A track wheel turns on a bushing over a fixed hollow stub. Something must keep it from sliding off the end. Distances run outward from the stub's end face.

- Stub end: 23.2 mm across, with a ring-shaped hollow between radii 4.8 and 9.2. Two opposite slots, 4 mm wide and 3 mm deep, run outward from radius 7.5. An M4 thread lies in the centre.
- Bushing: ends at 0, about 29 mm across.
- Wheel: its hub face lies at −0.5, with a 29.6 mm bore. Ribs on its spokes begin at radius 23.5.
- A wheel cover's back lies at 7.5, and the M4 screw's head, 3.1 mm high, must fit under it.
- Load: up to 55 N outward, from the track in a turn.
- The wheel turns both ways at 27.5 rpm, wet, with sand in the water.
- 60,000 a year; removable with a screwdriver.

The wheel rubs on this piece in either direction. If the piece could turn, it would work the central screw loose. Two lugs, 3.7 mm wide and 2.5 mm deep, therefore drop into the stub's slots, and a short ring centres it in the hollow with 0.1 mm of play.

The disc is 41 mm across, so it overlaps the wheel's 29.6 mm bore by more than 5 mm all round and stays clear of the spokes' ribs. Spread over that overlap, 55 N is about 0.1 MPa. It seats on the stub and bushing, which keeps the 0.5 mm gap to the wheel however tight the screw is.

At 3 mm thick it leaves 4.5 mm under the cover for the 3.1 mm screw head. Acetal slides well when wet. Ring, lugs and disc come out of a simple two-part mould.

The model, in CadQuery:

```python
"""Wheel disc."""

import cadquery as cq

WALL = 3  # the disc's thickness
SIDES = (-1, 1)  # the lugs lie toward -y and +y
DISC_D = 41
KEY_WIDE = 4

disc = (
    cq.Workplane("XZ")
    .polyline([(2.25, 0), (6.5, 0), (6.6, -3), (8.6, -3), (9.1, -2), (9.1, 0), (DISC_D / 2, 0), (DISC_D / 2, 1.8), (DISC_D / 2 - 0.7, WALL), (2.25, WALL)])
    .close()
    .revolve(360, (0, 0, 0), (0, 1, 0))
)

lugs = (
    cq.Workplane("XY")
    .pushPoints([(0, side * (8.5 + 11.4) / 2) for side in SIDES])
    .rect(KEY_WIDE - 2 * 0.15, 11.4 - 8.5)
    .extrude(-2.5)
)

result = disc.union(lugs)
```
